This closes the back of a servo motor's stator and carries the rear bearing, encoder and power connector. Datum: joint with the lamination stack, z rearward, y up, patterns every 90°.

- Stack: octagon 169.4 across flats; round end 159.94 across enters 3 mm.
- Four M6 tie bolts on a 171 circle at 22.5°, ending at z 58.3; a 6 mm pin at 67.5° enters 8 mm.
- Winding head: 157.4 across to z 27.2, smaller to z 32.4.
- Bearing 62 x 16, floating, from z 42.2, with a 2.8 mm wave washer behind it; 1.5 kN across.
- Back face at z 67. Encoder: pilot 30, four M4 on an 81 circle at 22.5°. Cover: four M5 on a 171 circle at 67.5°.
- Connector at z 43, y 100: 41.3 square, M3 at 31.75 pitch, 32 opening.
- M8 eyebolt at z 43, x 52.
- An inside earth screw, M4.
- Winding's thermal switch: two leads pass to the encoder through a grommet in the back wall, 8 mm hole at radius 56, 45°.
- Coolant spray; 6,000 a year.

One bracket has to line up stack, bearing and encoder, so the 160 mm stack seat, the 62 mm bearing bore and the 30 mm encoder pilot are bored in one chucking. The blank is A356, gravity die-cast, with a slide for the connector's seat; lug and corners are too thick to cast well under pressure.

The 160 mm bore runs 30 mm deep, past the widest part of the winding head. The bearing sits in a hub 74 mm across, which leaves 6 mm of wall, on a 6 mm back wall with eight ribs. The bore ends at z 61, so the wave washer has its 2.8 mm behind the bearing. At 1.5 kN the seat sees only 1.5 MPa.

The tie bolts' nuts sit in notches open to the outside, on bare spot faces at z 46, and the bolt ends stay below the back face. The notches have round floors and flare outward. The earth screw has its own faced boss.

The part in CadQuery (millimetres):

```python
"""Rear bracket."""

import math
import cadquery as cq

BODY = 170
HOUSING_L = 82
RING_L = 37
STACK_L = 74
BRACKET_L = 67
RING_AT = HOUSING_L
STACK_AT = RING_AT + RING_L
BRACKET_AT = STACK_AT + STACK_L
DRAFT, CORE_DRAFT, STOCK = 0.6, 1.2, 1.2  # gravity die castings: outside, inside, and machining stock
BOLT_R = 85.5  # all body screws lie in the corners of the octagon
TIE_ANGLE, SCREW_ANGLE = 22.5, 67.5  # first tie bolt; stack pin and first cover screw
M6_CLEAR = 6.6
NUT_SEAT_D = 13.5
TIE_SEAT_H = 1
LUG_X, LUG_R, LUG_THREAD, LUG_DEPTH = 52, 10, 8, 17  # for M8 eyebolts to DIN 580 or JIS B 1168
LUG_MOUTH_D = 9
BLEND, EDGE_R = 2, 1  # round the foot of the pedestal, and on the edges of the lug
EDGE_BREAK = 0.4  # what is left of a cast chamfer round the faces that are cut
RIB_T = 4
ROOM_R = 78.8  # inside of the castings at their mouths
CORE_SEAT_D = 160
BRACKET_SEAT_L = 30
NUT_NOTCH_W, NUT_NOTCH_L, NUT_NOTCH_R = 19, 20, 78  # round the tie bolts' nuts
NUT_NOTCH_FLARE = 28  # from a floor that is round about the bolt
PIN_D = 6
PIN_L = 90
PIN_IN = (PIN_L - STACK_L) / 2
POWER = dict(flange=41.3, pitch=31.75, barrel=34.9, high=19, rear=30, hole=32, top=100, at=236)  # 22-22P, 1 3/8-18 UNEF
REAR_BEARING = (30, 62, 16)  # 6206
BACK_WALL, BRACKET_HUB_D, BRACKET_HUB_Z = 6, 74, 41
EARTH_R, EARTH_ANGLE, EARTH_Z, EARTH_DEPTH = 58, 135, 51, 9.5  # earth screw in the bracket
GROMMET_R = 56
GROMMET_ANGLE = 45
GROMMET_D = 8
CODER_PILOT_D = 30
CODER_FOOT_R = 40.5


def level(z):
    return cq.Workplane(origin=(0, 0, z))


def facing_front(z):
    """A plane at z whose normal points forward, toward the stack."""
    return cq.Workplane(cq.Plane((0, 0, z), (1, 0, 0), (0, 0, -1)))


def on_top(y, z, x=0):
    """A plane at height y over the axis, whose normal points up."""
    return cq.Workplane(cq.Plane((x, y, z), (1, 0, 0), (0, 1, 0)))


def lean(height, angle):
    return height * math.tan(math.radians(angle))


def octagon(flats):
    return cq.Sketch().regularPolygon(flats / 2 / math.cos(math.pi / 8), 8, 22.5)


def section(points):
    """A half section (r, z), revolved about z."""
    return cq.Workplane("XZ").polyline(points).close().revolve(360, (0, 0, 0), (0, 1, 0))


def drafted(sketch, z, front, back, angle=DRAFT):
    """A prism that narrows both ways from the parting at z."""
    rear = level(z).placeSketch(sketch).extrude(back - z, taper=angle)
    return rear.union(level(z).placeSketch(sketch).extrude(front - z, taper=angle))


def pedestal(size, z, foot, stock, blend):
    """The square seat of a receptacle, blended into a flat that lies at the height foot."""
    top = size["top"] + stock
    side = size["flange"] + 1 + 2 * lean(size["top"] - foot, 1.5)
    seat = (
        on_top(foot - 1, z)
        .rect(side - 8, side - 8)
        .offset2D(4)
        .extrude(top - foot + 1, taper=1.5)
        .faces(">Y")
        .edges()
        .chamfer(stock + EDGE_BREAK)
    )
    skirt = on_top(foot - 1, z).rect(side - 8, side - 8).offset2D(4.1 + blend).extrude(0.6)
    reach = side / 2 + 0.5
    corner = cq.selectors.BoxSelector(
        (-reach, foot - 0.5, z - reach), (reach, foot - 0.3, z + reach), boundingbox=True
    )
    return seat.union(skirt).edges(corner).fillet(blend)


def cored_lead_hole(size, start=0):
    """The blind hole that the slide casts in a pedestal; the mill opens its floor."""
    r, floor = size["hole"] / 2 - STOCK, ROOM_R + 3
    return cq.Solid.makeCone(
        r - lean(size["top"] - floor, 3),
        r,
        size["top"] + STOCK - floor,
        cq.Vector(0, floor, size["at"] - start),
        cq.Vector(0, 1, 0),
    )


def nut_notch(floor, top):
    """A notch with a round floor about a tie bolt, flaring outward."""
    r = BOLT_R - NUT_NOTCH_R - 0.5 + lean(top - floor, 1.5)
    flare = math.radians(NUT_NOTCH_FLARE)
    x, y, reach = -r * math.sin(flare), r * math.cos(flare), 2 * r
    return (
        level(top)
        .moveTo(x, y)
        .threePointArc((-r, 0), (x, -y))
        .lineTo(x + reach, -y - lean(reach, NUT_NOTCH_FLARE))
        .lineTo(x + reach, y + lean(reach, NUT_NOTCH_FLARE))
        .close()
        .extrude(floor - top, taper=1.5)
        .val()
    )


def tapped(d, depth):
    """A blind thread, down from the origin, with the drilled room under it."""
    core = TAP_DRILL[d] / 2
    drilled = depth + 2 * PITCH[d]
    return section(
        [(0, 1), (d / 2, 1), (d / 2, -depth), (core, -depth), (core, -drilled), (0, -drilled - lean(core, 20))]
    ).val()


PITCH = {3: 0.5, 4: 0.7, 5: 0.8, 6: 1, 8: 1.25}
TAP_DRILL = {3: 2.5, 4: 3.3, 5: 4.2, 6: 5, 8: 6.8}
TAP_DEPTH = {3: 8, 4: 11.5, 5: 14.5, 6: 16.5}


def receptacle_seat(size, z):
    """What is cut from a cast pedestal: its face, its opening and four threads."""
    face = on_top(size["top"], z)
    return (
        face.rect(size["flange"] + 6, size["flange"] + 6)
        .extrude(2)
        .union(on_top(size["top"], z).circle(size["hole"] / 2).extrude(size["top"] - ROOM_R + 5, both=True))
        .union(
            on_top(size["top"], z)
            .rarray(size["pitch"], size["pitch"], 2, 2)
            .eachpoint(tapped(3, TAP_DEPTH[3]), True)
        )
    )


def pin_hole():
    r, deep = PIN_D / 2, PIN_IN + 1
    return section([(0, 1), (r + 1.4, 1), (r, -0.4), (r, -deep), (0, -deep - lean(r, 20))]).val()


BRACKET_PARTING = POWER["at"] - BRACKET_AT
BRACKET_FLOOR = BRACKET_L - BACK_WALL
NUT_Z = BRACKET_L - NUT_NOTCH_L
NUT_SEAT_Z = NUT_Z - TIE_SEAT_H


def rear_bracket_casting():
    back, race, pilot = BRACKET_L + STOCK, REAR_BEARING[1] / 2 - STOCK, CODER_PILOT_D / 2 - STOCK
    hub, hub_end = BRACKET_HUB_D / 2, BRACKET_HUB_Z - STOCK
    casting = (
        drafted(octagon(BODY), BRACKET_PARTING, -STOCK, back)
        .edges("<Z or >Z")
        .chamfer(STOCK + EDGE_BREAK)
    )

    # lifting lug and pedestal of the power receptacle
    lug = (
        drafted(cq.Sketch().rect(BODY, BODY), BRACKET_PARTING, 0, back)
        .intersect(
            on_top(BODY / 2, BRACKET_PARTING, LUG_X - LUG_R * 1.5)
            .slot2D(5 * LUG_R, 2 * LUG_R)
            .extrude(BODY / 5, both=True)
        )
        .edges()
        .filter(lambda e: e.BoundingBox().ymin > BODY / 2 - 1 and abs(e.Center().z - BRACKET_PARTING) > 1)
        .fillet(EDGE_R)
    )
    casting = (
        casting.union(lug)
        .union(pedestal(POWER, BRACKET_PARTING, BODY / 2, STOCK, BLEND))
        .cut(cored_lead_hole(POWER, BRACKET_AT))
    )

    # the room for the winding head, round the bearing's hub
    room = (
        section(
            [
                (0, -STOCK),
                (ROOM_R, -STOCK),
                (ROOM_R - lean(BRACKET_L, CORE_DRAFT), BRACKET_FLOOR),
                (hub + 0.8, BRACKET_FLOOR),
                (hub, hub_end),
                (race + 0.2, hub_end),
                (race - 0.5, BRACKET_FLOOR - STOCK),
                (pilot + 0.2, BRACKET_FLOOR - STOCK),
                (pilot - 0.3, back),
                (0, back),
            ]
        )
        .edges("%CIRCLE")
        .filter(lambda e: abs(e.Center().z - BRACKET_FLOOR) < 0.01)
        .fillet(2)
    )
    casting = casting.cut(room)

    # ribs, walls behind the notches, and bosses for the pulse coder and the earth screw
    inside = BRACKET_FLOOR + 1
    ribs = (
        facing_front(inside)
        .polarArray((hub + ROOM_R) / 2, TIE_ANGLE, 360, 8)
        .rect(ROOM_R - hub + 4, RIB_T + 0.5)
        .extrude(10, taper=3)
    )
    walls = (
        level(inside)
        .polarArray(NUT_NOTCH_R - 5 + 15, TIE_ANGLE, 360, 4)
        .rect(30 - 2 * 11, NUT_NOTCH_W + 9 - 2 * 11)
        .offset2D(11)
        .extrude(NUT_Z - BRACKET_FLOOR - 6, taper=2.5)
        .intersect(level(0).circle(ROOM_R + 1).extrude(BRACKET_L))
    )
    coder_bosses = (
        facing_front(inside)
        .polarArray(CODER_FOOT_R, -TIE_ANGLE, 360, 4)
        .eachpoint(cq.Solid.makeCone(5.6, 4.9, 14), True)
    )
    earth_boss = (
        facing_front(inside)
        .polarArray(EARTH_R, -EARTH_ANGLE, 360, 1)
        .eachpoint(cq.Solid.makeCone(5.6, 5, inside - EARTH_Z + STOCK), True)
    )
    casting = casting.union(ribs).union(walls).union(coder_bosses).union(earth_boss)

    # the nuts' notches, whose floors are chamfered down past the spot faces
    brink = NUT_SEAT_Z - EDGE_BREAK
    notches = (
        level(0)
        .polarArray(BOLT_R, TIE_ANGLE, 360, 4)
        .eachpoint(nut_notch(brink, back), True)
        .combine()
        .cut(level(brink).placeSketch(octagon(BODY)).extrude(NUT_Z - brink, taper=45))
    )
    return casting.cut(notches)


def bracket_mouth():
    r = CORE_SEAT_D / 2
    return [(r + 0.4, 0), (r, 0.5), (r, BRACKET_SEAT_L), (r - 2.5, BRACKET_SEAT_L + 2.5)]


def bracket_bore():
    race, pilot = REAR_BEARING[1] / 2, CODER_PILOT_D / 2
    return [
        (race + 0.7, BRACKET_HUB_Z),
        (race, BRACKET_HUB_Z + 0.7),
        (race, BRACKET_FLOOR),
        (pilot, BRACKET_FLOOR),
        (pilot, BRACKET_L + 1),
    ]


outer = BRACKET_HUB_D / 2 + 1
bracket = (
    rear_bracket_casting()
    .intersect(level(0).rect(2 * BODY, 2 * BODY).extrude(BRACKET_L))
    .cut(section([(0, 0), *bracket_mouth(), (0, bracket_mouth()[-1][1])]))
    .cut(level(NUT_SEAT_Z).polarArray(BOLT_R, TIE_ANGLE, 360, 4).circle(NUT_SEAT_D / 2).extrude(NUT_NOTCH_L))
    .cut(
        section(
            [
                (0, BRACKET_HUB_Z - 2),
                (outer, BRACKET_HUB_Z - 2),
                (outer, BRACKET_HUB_Z),
                *bracket_bore(),
                (0, BRACKET_L + 1),
            ]
        )
    )
)

# from the front
bracket = (
    bracket.cut(level(0).polarArray(BOLT_R, TIE_ANGLE, 360, 4).circle(M6_CLEAR / 2).extrude(NUT_Z + 1))
    .cut(facing_front(0).polarArray(BOLT_R, -SCREW_ANGLE, 360, 1).eachpoint(pin_hole(), True))
    .cut(facing_front(EARTH_Z).polarArray(EARTH_R, -EARTH_ANGLE, 360, 1).circle(7).extrude(2))
    .cut(
        facing_front(EARTH_Z)
        .polarArray(EARTH_R, -EARTH_ANGLE, 360, 1)
        .eachpoint(tapped(4, EARTH_DEPTH), True)
    )
)

# from the back
bracket = (
    bracket.cut(
        level(BRACKET_L).polarArray(BOLT_R, SCREW_ANGLE, 360, 4).eachpoint(tapped(5, TAP_DEPTH[5]), True)
    )
    .cut(level(BRACKET_L).polarArray(CODER_FOOT_R, TIE_ANGLE, 360, 4).eachpoint(tapped(4, TAP_DEPTH[4]), True))
    .cut(
        level(BRACKET_L)
        .polarArray(GROMMET_R, GROMMET_ANGLE, 360, 1)
        .circle(GROMMET_D / 2)
        .extrude(-BACK_WALL - 1)
    )
)

# from the top
lug_mouth = cq.Solid.makeCone(
    LUG_MOUTH_D / 2, 0, LUG_MOUTH_D / 2, cq.Vector(LUG_X, BODY / 2, BRACKET_PARTING), cq.Vector(0, -1, 0)
)
bracket = (
    bracket.cut(receptacle_seat(POWER, BRACKET_PARTING))
    .cut(on_top(BODY / 2, BRACKET_PARTING, LUG_X).eachpoint(tapped(LUG_THREAD, LUG_DEPTH), True))
    .cut(lug_mouth)
)

result = bracket
```
